This shaft takes a belt pulley's torque, 3.8 N m at peak and up to 3,000 rpm, to the input of a hollow reducer in a robot's elbow, while a 22 mm tube with cables, which turns with the forearm, passes through it. All distances are from the reducer's input face. That input is 46 mm outside and has six M3 threads on a 39 mm circle. A 6806 bearing (30 × 42 × 7 mm), free to float in its housing, starts at 130.5 mm. The pulley has a 30 mm bore, is 14 mm wide, is centred at 153.5 mm and takes a 5 × 3 × 10 mm low key. A guard leaves 58 mm diameter for the first 10 mm and 44 mm from 18 mm on. Build 300 a year.

The torque is small; the hole through the middle sets the sizes. A 24 mm bore leaves 1 mm all round the cables' tube. I turn the shaft from thick C45 tube.

At the reducer, a 52 mm flange has a 2 mm deep recess that centres on the 46 mm input, and six M3 screws hold it. The body is 32 mm, which clears the screw heads and gives the bearing a 1 mm shoulder at 130.5 mm. The bearing's journal is 30.01 mm for a press fit. The pulley's seat behind it is 29.97 mm, so the pulley slides on. The shaft ends at 161.5 mm, 1 mm past the pulley.

The keyway is only 1.9 mm deep, because a deeper one would near the bore: 1.1 mm of wall remains under it. Even a tube turned down to the keyway's floor, 26.2 mm, would see only 3,800 × 13.1 / 13,700 = 3.6 MPa at peak torque.

The model, in FreeCAD:

```python
"""J4 drive shaft. Carries the belt's drive from its keyed pulley at the rear of the elbow to the reducer.."""

import math
import FreeCAD as App
import Part
from FreeCAD import Vector

FIT = 0.03  # play of a pilot in its seat
JOURNAL = 0.01
GAUGE = 5  # width of the keyway
CLEAR = {3: 3.4}
UP = Vector(0, 0, 1)
FRONT = Vector(1, 0, 0)


def polar(radius, angle):
    return radius * math.cos(math.radians(angle)), radius * math.sin(math.radians(angle))


def ring(circle, count):
    """Points on a bolt circle, to both sides of x."""
    return [polar(circle / 2, 180 / count + 360 * k / count) for k in range(count)]


def turned(profile):
    """Revolves the corners (radius, z) about z."""
    points = [Vector(r, 0, z) for r, z in profile]
    face = Part.Face(Part.makePolygon(points + points[:1]))
    return face.revolve(Vector(0, 0, 0), UP, 360)


def notch(floor, z, start, end, depth):
    """The keyway: a slot along z, between the centres of its two round ends."""
    r, low, high = GAUGE / 2, z + start, z + end
    a, b = Vector(floor, -r, low), Vector(floor, r, low)
    c, d = Vector(floor, r, high), Vector(floor, -r, high)
    slot = Part.Wire([
        Part.Arc(a, Vector(floor, 0, low - r), b).toShape(),
        Part.LineSegment(b, c).toShape(),
        Part.Arc(c, Vector(floor, 0, high + r), d).toShape(),
        Part.LineSegment(d, a).toShape(),
    ])
    return Part.Face(slot).extrude(FRONT * depth)


J4_INPUT_D, J4_INPUT_END = 46, 54.5  # the reducer's input: outside, end
ELBOW_REAR = -60
J4_X = 125
J4_BELT_WIDTH = 9
PULLEY_WIDTH = {9: 14}
J4_BELT_X = -83
J4_BEARING = (30, 42, 7)  # 6806; the reducer locates the shaft, and this outer ring floats
J4_SHAFT_D, J4_SHAFT_BORE, J4_SHAFT_FLANGE, J4_SHAFT_FLANGE_T = 32, 24, 52, 5
J4_KEY, J4_KEY_FLOOR = (5, 3, 10), J4_BEARING[0] / 2 - 1.9  # DIN 6885, low form: width, height, length
J4_KEY_Z = J4_X - J4_INPUT_END - J4_BELT_X
J4_SHAFT_LENGTH = J4_KEY_Z + PULLEY_WIDTH[J4_BELT_WIDTH] / 2 + 1
J4_SHAFT_STEP = J4_X - J4_INPUT_END - ELBOW_REAR
J4_INPUT_POINTS = ring(39, 6)


def j4_drive_shaft_profile():
    r, pilot, rim, journal = J4_SHAFT_BORE / 2, (J4_INPUT_D + FIT) / 2, J4_SHAFT_FLANGE / 2, (J4_BEARING[0] + JOURNAL) / 2
    flange = [(r, 0), (pilot, 0), (pilot, -1.5), (pilot + 0.5, -2), (rim, -2), (rim, J4_SHAFT_FLANGE_T), (J4_SHAFT_D / 2, J4_SHAFT_FLANGE_T)]
    end = J4_SHAFT_STEP + J4_BEARING[2]
    pulley_seat = spigot(J4_BEARING[0], end + 1, J4_SHAFT_LENGTH - end - 1)
    return [*flange, (J4_SHAFT_D / 2, J4_SHAFT_STEP), (journal, J4_SHAFT_STEP), (journal, end), *pulley_seat, (r, J4_SHAFT_LENGTH)]


def spigot(d, z, height, play=FIT):
    """Corners of a pilot that stands up from z, with its lead-in."""
    r = (d - play) / 2
    return [(r, z), (r, z + height - 0.5), (r - 0.5, z + height)]


shaft = turned(j4_drive_shaft_profile())

half = (J4_KEY[2] - J4_KEY[0]) / 2
shaft = shaft.cut(notch(J4_KEY_FLOOR, J4_KEY_Z, -half, half, J4_BEARING[0] / 2 - J4_KEY_FLOOR))

for x, y in J4_INPUT_POINTS:
    shaft = shaft.cut(Part.makeCylinder(CLEAR[3] / 2, J4_SHAFT_FLANGE_T + 2, Vector(x, y, -1)))

result = shaft
Part.show(result)
```
